Every explosion-protected machine must carry its marking for life. On this mine robot the marking goes on a small plate at the side of the battery box.
- Fixing: four M3 button-head screws, heads 5.7 across, on a 58 × 28 rectangle. They are 10 long and also pass 4.5 of panel and wall into nuts that need 4.
- The marking needs a clear field of 50 × 30 between the screw heads.
- Room round the centre of the screws: 75 × 60.
- Wet coal dust, wiping and knocks must not make it unreadable.
- Light alloy is not allowed on the outside, because it can spark on rusty steel.
- 120 a year.

Stainless 304 keeps its surface in wet dust without paint that could wear away with the marking, and it meets the ban on light alloy. The plate is laser-cut from 1 mm sheet; panel, wall and nuts leave 1.5 of the screws' length for it.

At 66 × 36 it puts 4 mm between each hole's centre and the nearest edges. The holes are 3.4, so the four screws go in without forcing. Between the heads 52 mm of width stays free over the full height, which holds the marking field.

Corners are rounded with 3 mm and the edges tumbled, because people wipe the plate by hand. Passivating cleans the cut edges of iron that would otherwise stain.

A blank plate would not carry the marking at all, so the text is laser-engraved 0.2 mm deep within the 50 × 30 field, after tumbling and before passivating; cut into the steel, it outlasts wiping and knocks. Five lines 6 mm apart, with capitals about 2.5 high, take about 27 of the field's 30 mm.

The program draws the robot's name, its protection, Ex ib I Mb, and three labels. The maker's name, the certificate number with its X and the serial number are engraved after these labels in the same run, as the serial number changes with every robot. The lead engineer has to supply the name and the certificate number before the first plate is engraved.

The part in build123d (millimetres):

```python
"""Rating plate."""

import math
from build123d import *

RATING = (66, 36)
PLATE_T = 1
# Laser-engraved after tumbling and before passivating; each plate's own entries follow the labels in the same run
FIELD, LETTERS, ENGRAVED = (50, 30), 3.5, 0.2
MARKING = ["Maker", "Mine inspection robot", "Ex ib I Mb", "Cert.", "No."]
CLEAR = {2: 2.4, 3: 3.4, 4: 4.5, 5: 5.5, 6: 6.6, 8: 9}


def corners(size, margin):
    return [(x * (size[0] / 2 - margin), y * (size[1] / 2 - margin)) for x in (-1, 1) for y in (-1, 1)]


def outline(points, plane=Plane.XY):
    """A face through points (u, v), each with its corner radius if it has one."""
    turn = sum(a[0] * b[1] - b[0] * a[1] for a, b in zip(points, [*points[1:], points[0]]))
    points = list(points if turn > 0 else points[::-1])
    spots, edges = [], []
    for before, here, after in zip([points[-1], *points], points, [*points[1:], points[0]]):
        p, radius = Vector(here[:2]), here[2] if len(here) > 2 else 0
        back, on = (Vector(before[:2]) - p).normalized(), (Vector(after[:2]) - p).normalized()
        half = math.acos(max(back.dot(on), -1)) / 2
        reach = radius / math.tan(half)
        spots.append((p + back * reach, p + (back + on).normalized() * (radius / math.sin(half) - radius) if radius else None, p + on * reach))
    for (start, middle, end), following in zip(spots, [*spots[1:], spots[0]]):
        if middle is not None:
            edges.append(Edge.make_three_point_arc(start, middle, end))
        if (following[0] - end).length > 1e-6:
            edges.append(Edge.make_line(end, following[0]))
    return plane * Face(Wire(edges))


def mirrored(half):
    """Both sides of an outline that is given for u > 0."""
    return [*half, *[(-p[0], *p[1:]) for p in half[::-1]]]


def oblong(size, radius):
    return mirrored([(size[0] / 2, -size[1] / 2, radius), (size[0] / 2, size[1] / 2, radius)])


def rounded(size, radius, plane=Plane.XY):
    return outline(oblong(size, radius), plane)


size = RATING

with BuildPart() as plate:
    extrude(rounded(size, 3), PLATE_T)
    with Locations(*corners(size, 4)):
        Hole(CLEAR[3] / 2)
    with BuildSketch(Plane.XY.offset(PLATE_T)):
        for k, line in enumerate(MARKING):
            with Locations((-FIELD[0] / 2, FIELD[1] * (0.5 - (k + 0.5) / len(MARKING)))):
                Text(line, LETTERS, align=(Align.MIN, Align.CENTER))
    extrude(amount=-ENGRAVED, mode=Mode.SUBTRACT)

result = plate.part
```
